- Finger grip on the outside of a sliding glass door of a laboratory balance; the user pushes it either way with one finger.
- Door: glass 3 mm thick with two 4.0 mm holes, 25 mm apart on a vertical line. Datum: the glass's outer face and the lower hole.
- Upper hole: a 3.5 mm metal pin comes through from inside and stands 3.5 mm proud of the outer face. The handle must hold it.
- Lower hole: free for locating the handle.
- Room: at most 18 mm out from the glass, so that it stays within the balance's greatest width.
- Load: 1.2 N to slide the door, more when it is pushed against its stop.
- Wiped with water and 70% ethanol. 40,000 a year.

The grip is pushed sideways, so it is an upright fin: 64 mm long, 9 mm thick and 14 mm high at its lower end, running out to nothing at the top. That leaves 4 mm to the limit.

At 40,000 a year it is moulded in ABS. A solid fin 9 mm thick would sink, so it is hollow from the glass side, with walls of 1.8 mm at the lower end; toward the top the flanks thin to 0.9 mm. The open side lies against the door, and its rim takes the adhesive.

Two solid blocks are left across the hollow. They are about 4 and 6.5 mm thick, over twice the walls, so slight sink marks must be expected on the flanks beside them. One carries a peg for the lower hole, tapering from 3.7 to 3.5 mm over the thickness of the glass. The other has a 3.75 mm socket, 4 mm deep, for the metal pin, and a 2 mm bore that runs 2 mm deeper. That leaves a thin film of adhesive round the pin and room beyond its end. Peg and pin together keep the handle from turning on the glass.

The model, in CadQuery:

```python
"""Side handle. x runs up the door from the fin's lower end, 8 mm below the lower hole; z = 0 is the glass's outer face, and z points away from the glass."""

from math import atan, degrees, radians, tan
import cadquery as cq

GLASS = 3
FIN_L = 64
FIN_H = 14
FIN_T = 9
FIN_PEGS = (8, 33)
PEG_D = 3.5
STOP_PIN_SEAT = 3.5


def rib(x0, x1, z0, z1, draft=1):
    """A block from x0 to x1 at z0, which narrows toward z1."""
    inset = abs(z1 - z0) * tan(radians(draft))
    return (
        cq.Workplane("XZ")
        .polyline([(x0, z0), (x1, z0), (x1 - inset, z1), (x0 + inset, z1)])
        .close()
        .extrude(height, both=True)
    )


def boss(x, y, z0, z1, d, draft=1):
    """A round boss or core pin, d across at z0, which narrows toward z1."""
    h = abs(z1 - z0)
    cone = cq.Solid.makeCone(
        d / 2, d / 2 - h * tan(radians(draft)), h, cq.Vector(x, y, z0), cq.Vector(0, 0, z1 - z0)
    )
    return cq.Workplane(obj=cone)


length = FIN_L
height = FIN_H
start = 0
pegs = FIN_PEGS[:1]
sockets = FIN_PEGS[1:]


def lens(wall):
    half_length = length - 3.5 * wall
    body = (
        cq.Workplane("XZ")
        .moveTo(half_length, 0)
        .threePointArc((0, height - wall), (-half_length, 0))
        .close()
        .revolve(360, (0, 0, 0), (1, 0, 0))
    )
    flatten = cq.Matrix([
        [1, 0, 0, 0],
        [0, (FIN_T / 2 - wall) / (height - wall), 0, 0],
        [0, 0, 1, 0],
    ])
    body = cq.Workplane(obj=body.val().transformGeometry(flatten))
    return body.intersect(rib(start + wall, length, 0, height + 1, 2))


cavity = lens(1.8)
for x, half in [(x, 2.2) for x in pegs] + [(x, 3.4) for x in sockets]:
    cavity = cavity.cut(rib(x - half, x + half, height, 0, 1))

fin = lens(0).cut(cavity)
for x in pegs:
    fin = fin.union(boss(x, 0, 0, -GLASS, PEG_D + 0.2, degrees(atan(0.1 / GLASS))))
for x in sockets:
    fin = fin.cut(boss(x, 0, 0, STOP_PIN_SEAT + 0.5, PEG_D + 0.25, 0.5))
    fin = fin.cut(boss(x, 0, 0, STOP_PIN_SEAT + 2.5, 2.2))

result = fin
```
